In the base joint of a robot arm, a cable harness 17.2 mm thick rises through a hollow shaft that turns at up to 4,000 rpm. This part keeps the two apart. Heights are counted down from a shoulder in the turning yoke.

- Above the shoulder, the yoke has a 27 mm H7 bore, 6 mm deep, in which the part is held.
- The reducer's cover lies 1.5 mm below the shoulder. Its hole is 38.2 mm wide, and the recess round the gap is 62 mm wide.
- The shaft and the pulley under it have a 29 mm bore, from 2.5 to 61 mm down. Screw heads on the pulley end at 63.5 mm.
- The harness twists by 170° each way and rubs on the part.
- It must not work loose or drop onto the shaft. Grease is near.
- 300 a year.

The part has to fit between a rubbing harness and a fast steel bore, so I turn it from acetal, which slides well and won't wear the cable jackets. At 300 a year a mould isn't worth its cost.

The tube is 28 mm outside and 24 mm inside. That leaves 0.5 mm to the shaft all round, a 2 mm wall, and 6.8 mm of play for the harness. It reaches 65 mm down, past the last screw heads, so the cables meet nothing that spins.

A 5 mm long neck of 27.1 mm is pressed into the 27 mm bore. The press isn't trusted alone: a 44 mm collar, 1.3 mm thick, lies in the 1.5 mm gap. It is wider than the 38.2 mm hole below, so the reducer's cover shuts it in. All edges are broken by 0.3 mm.

The part in build123d (millimetres):

```python
"""J1 sleeve."""

from typing import NamedTuple
from build123d import *

CENTRE = (0, 0)
LEAD = 0.5  # default chamfer of edges; the sleeve sets 0.3 instead
PRESS = 0.1
J1_SLEEVE = (24, 27, 28, 44, 65)
SLEEVE_COLLAR, SLEEVE_SEAT = 1.5, 5
WAYS = {"+X": Vector(1, 0, 0), "-X": Vector(-1, 0, 0), "+Y": Vector(0, 1, 0), "-Y": Vector(0, -1, 0), "+Z": Vector(0, 0, 1), "-Z": Vector(0, 0, -1)}


def spot(side, level, point):
    """A point on a face square to an axis. Its two numbers are y, z on an X face, x, z on a Y face and x, y on a Z face."""
    numbers = list(point)
    numbers.insert("XYZ".index(side[1]), level)
    return Vector(*numbers)


def sheet(side, level):
    """The sketch plane on which those two numbers count."""
    return {"X": Plane.YZ.offset(level), "Y": Plane.XZ.offset(-level), "Z": Plane.XY.offset(level)}[side[1]]


def revolved(points):
    """Solid about z from a half section (r, z)."""
    with BuildPart() as body:
        with BuildSketch(Plane.XZ):
            with BuildLine():
                Polyline(*points, close=True)
            make_face()
        revolve(axis=Axis.Z)
    return body.part


def disc(centre, radius):
    with BuildSketch() as outline:
        with Locations(centre):
            Circle(radius)
    return outline.sketch


def prism(outline, axis, start, end, taper=0):
    """An outline drawn at start and extruded along an axis to end, narrowing by its taper."""
    side = ("+" if end > start else "-") + axis
    with BuildPart() as body:
        extrude(sheet(side, start) * outline, amount=abs(end - start), dir=WAYS[side])
        if taper:
            walls = body.faces().sort_by(Axis((0, 0, 0), WAYS[side]))[1:-1]
            draft(walls, Plane(spot(side, start, CENTRE), z_dir=WAYS[side]), taper)
    return body.part


def post(axis, centre, radius, start, end):
    return prism(disc(centre, radius), axis, start, end)


def machine(features):
    """Cuts the features, in their order, from the part that is being built."""
    for feature in features:
        add(feature.tools(), mode=Mode.SUBTRACT)


def stepped(outside, inside=(), edge=LEAD):
    """Half section of a turned piece from its steps (diameter, from z, to z), every outer corner chamfered."""
    points = [(d / 2, z) for d, *ends in outside for z in ends]
    points += [(d / 2, z) for d, *ends in reversed(inside) for z in reversed(ends)] or [(0, outside[-1][2]), (0, outside[0][1])]
    section = []
    for before, here, after in zip(points[-1:] + points, points, points[1:] + points[:1]):
        a, b = Vector(before) - Vector(here), Vector(after) - Vector(here)
        size = min(edge, 0.4 * a.length, 0.4 * b.length)
        convex = a.cross(b).Z < 0 and here[0] > 0 and edge > 0
        section += [tuple(Vector(here) + way.normalized() * size)[:2] for way in (a, b)] if convex else [here]
    return section


def ring(bore, outside, z0, z1, edge=0.3):
    return revolved(stepped([(outside, z0, z1)], [(bore, z0, z1)], edge))


class Turned(NamedTuple):
    """A lathe piece: its steps (diameter, from z, to z) outside and inside, and its grooves, given alike."""
    outside: list
    inside: list = []
    grooves: list = []
    edge: float = LEAD

    def solid(self):
        with BuildPart() as piece:
            add(revolved(stepped(self.outside, self.inside, self.edge)))
            for d, z0, z1 in self.grooves:
                within = d < next(outer for outer, low, high in self.outside if low <= z0 < high) - 4
                add(post("Z", CENTRE, d / 2, z0, z1) if within else ring(d, d + 10, z0, z1, 0), mode=Mode.SUBTRACT)
        return piece.part


def sleeve(bore, seat, outside, collar, length):
    """It keeps the cables off the fast hollow shaft. It is pressed into the link, and its collar is shut in by the reducer."""
    under = 0.2 - SLEEVE_COLLAR
    return Turned([(outside, -length, under), (collar, under, 0), (seat + PRESS, 0, SLEEVE_SEAT)], [(bore, -length, SLEEVE_SEAT)], edge=0.3)


blank = sleeve(*J1_SLEEVE)
features = ()

with BuildPart() as piece:
    add(blank.solid())
    machine(features)

result = piece.part
```
